Two of these parts close the sides of a small tilting camera housing and carry it on its axis. From the housing's middle, each fits a bored seat, 97 mm across, between 21.5 and 24 mm out; a ball bearing of 15 x 24 x 5 mm, whose inner ring is 17.9 mm across, begins at 28 mm; and a belt pulley with a 15 mm bore may follow, up to 50 mm. Tapping screws of 2.9 mm enter the housing 45 mm from the axis at the rear, top and bottom, and the 170 g zoom camera has two M3 threads on its side, 28 mm ahead of the axis and 18 behind. Thin camera leads must enter along the axis. Both bearings must line up within a few minutes of arc, peak torque is 0.22 N m, and all of it has to stay within 56 mm of the centre. The yearly need is 120.

Alignment decides how this is made. Disc rim and trunnion are turned in one chucking from a slice of 6061 bar, so they share one axis. A pin pressed into a separate disc would add its own error.

The rim is 96.9 mm across, 0.1 mm under its seat, which limits the tilt between the two trunnions to minutes of arc. The disc is only 2.5 mm thick, because the load is a few hundred grams.

A hub of 17.6 mm reaches out to 28 mm and stops the bearing's inner ring without touching its seal. From there a 15 mm journal runs to 50 mm and takes bearing and pulley alike, so both sides use one part. A 9 mm bore passes the leads and leaves a 3 mm wall. Five 3.4 mm holes take the housing's and the camera's screws. It is anodised black against reflections.

The model, in CadQuery:

```python
"""Drum end. A side of the camera drum with its hollow trunnion. Its rim, turned with the trunnion, is its spigot; z runs outward from the drum's middle."""

import math
import cadquery as cq


def sin(degrees):
    return math.sin(math.radians(degrees))


def cos(degrees):
    return math.cos(math.radians(degrees))


def polar(radius, degrees):
    return radius * cos(degrees), radius * sin(degrees)


CLEAR = {3: 3.4, 4: 4.5, 5: 5.5, 6: 6.6, 8: 9, 10: 10.2}  # clearance holes by thread size
BEARING_6802 = (15, 17.9, 24, 5)
DRUM_W = 43
DRUM_END_T = 2.5
DRUM_SCREWS = [polar(45, a) for a in (0, 90, 270)]
DRUM_SEAT = 97
DRUM_SEAT_PLAY = 0.1
ZOOM_SCREWS = [(-28, 0), (18, 0)]
CHEEK_X = 28
TRUNNION_END = 50
TRUNNION_BORE = 9

inner, outer, r = DRUM_W / 2, DRUM_W / 2 + DRUM_END_T, BEARING_6802[0] / 2
rim = (DRUM_SEAT - DRUM_SEAT_PLAY) / 2

end = (
    cq.Workplane("XZ")
    .polyline([
        (TRUNNION_BORE / 2, inner),
        (rim - 0.3, inner),
        (rim, inner + 0.3),
        (rim, outer),
        (8.8, outer),
        (8.8, CHEEK_X),
        (r, CHEEK_X),
        (r, TRUNNION_END - 0.5),
        (r - 0.5, TRUNNION_END),
        (TRUNNION_BORE / 2, TRUNNION_END),
    ])
    .close()
    .revolve(360, (0, 0, 0), (0, 1, 0))
    .copyWorkplane(cq.Workplane("XY", origin=(0, 0, outer)))
    .pushPoints([*DRUM_SCREWS, *ZOOM_SCREWS])
    .hole(CLEAR[3], DRUM_END_T)
)

result = end
```
